Two drone batteries, each 80 x 195 x 70 mm and 2 kg, slide in and out together on this drawer. From the aircraft's centre, the packs sit 44 mm to either side and are held by 20 mm wide straps, 48 mm ahead and behind. The drawer runs in two grooves 2.6 mm high, whose bottoms are 186.6 mm apart and whose lips are 177 mm apart. It stops 101 mm ahead of centre and ends at a sill 149 mm behind. A sprung tooth on the left groove, 8 mm long, reaches 2.5 mm past the drawer's edge, its square front flank 92 mm behind centre. It must lock the drawer when home and check it 175 mm out. The packs press with up to 120 N in a hard climb, and a gloved hand pulls the drawer.

A flat sheet is all that two grooves need, so I laser-cut it from 2 mm 6061-T6, 186 x 250 mm. It has 0.3 mm of play a side. Across the three windows under a pack 124 mm of metal remain, and 120 N over the 177 mm span gives about 32 MPa there.

The packs lie toward the front. That leaves room behind them for a 70 x 16 mm finger slot. Strap slots 24 mm long stand beside each pack, with shared slots between the two.

Each long edge has two notches, 3 mm deep. The square one catches the tooth when the drawer is home. The other, 175 mm further forward, has a 35° side, so the drawer checks there and a firm pull frees it. Both edges are notched alike, so the sheet works either way up.

CAD program (CadQuery, mm):

```python
"""Battery tray. The latch locks it in the square notch, and checks it in the sloping one when it is drawn out; either side may be up.
The origin is the middle of the sheet, 24 mm behind the aircraft's centre, and +y points aft."""

import math
import cadquery as cq

PLATE_T = 2
PLATE_CORNER = 6
TRAY = (186, 250)
TRAY_Y = 24
TRAY_PLAY = 0.3
TRAY_PULL = (70, 16, 125)
TRAY_TRAVEL = 175
LATCH_Y = 92
TOOTH_BITE = 2.5
TOOTH_LAND = 3
TOOTH_L = 8
NOTCH_SLOPE = 35
BATTERY = (80, 195, 70)
BATTERY_X = 44
STRAP_W = 20
STRAP_Y = 48
STRAP_X = BATTERY_X + BATTERY[0] / 2 + 2
TRAY_WINDOWS = [(0, TRAY_PULL[2], *TRAY_PULL[:2], 7), *[(x, y, width, STRAP_W + 4, 2) for x, width in ((-STRAP_X, 5), (0, 9), (STRAP_X, 5)) for y in (-STRAP_Y, STRAP_Y)],
                *[(side * BATTERY_X, y, 44, 42, 8) for side in (1, -1) for y in (-54, 0, 54)]]


def rounded_plate(width, length, corner):
    return cq.Workplane("XY").rect(width, length).extrude(PLATE_T).edges("|Z").fillet(corner)


tray = rounded_plate(*TRAY, PLATE_CORNER)
for x, y, *size in TRAY_WINDOWS:
    tray = tray.cut(rounded_plate(*size).translate((x, y - TRAY_Y, 0)))

edge, depth = TRAY[0] / 2, TOOTH_BITE + 0.5
home, out, run = LATCH_Y - TRAY_Y - TRAY_PLAY, LATCH_Y - TRAY_Y - TRAY_TRAVEL, depth / math.tan(math.radians(NOTCH_SLOPE))
notches = (
    cq.Workplane("XY")
    .moveTo(edge - depth / 2, home + (TOOTH_L + 1) / 2)
    .rect(depth, TOOTH_L + 1)
    .polyline([(edge, out - run), (edge, out + TOOTH_L + 1), (edge - depth, out + TOOTH_LAND), (edge - depth, out)])
    .close()
    .extrude(PLATE_T)
)

result = tray.cut(notches).cut(notches.mirror("YZ"))
```
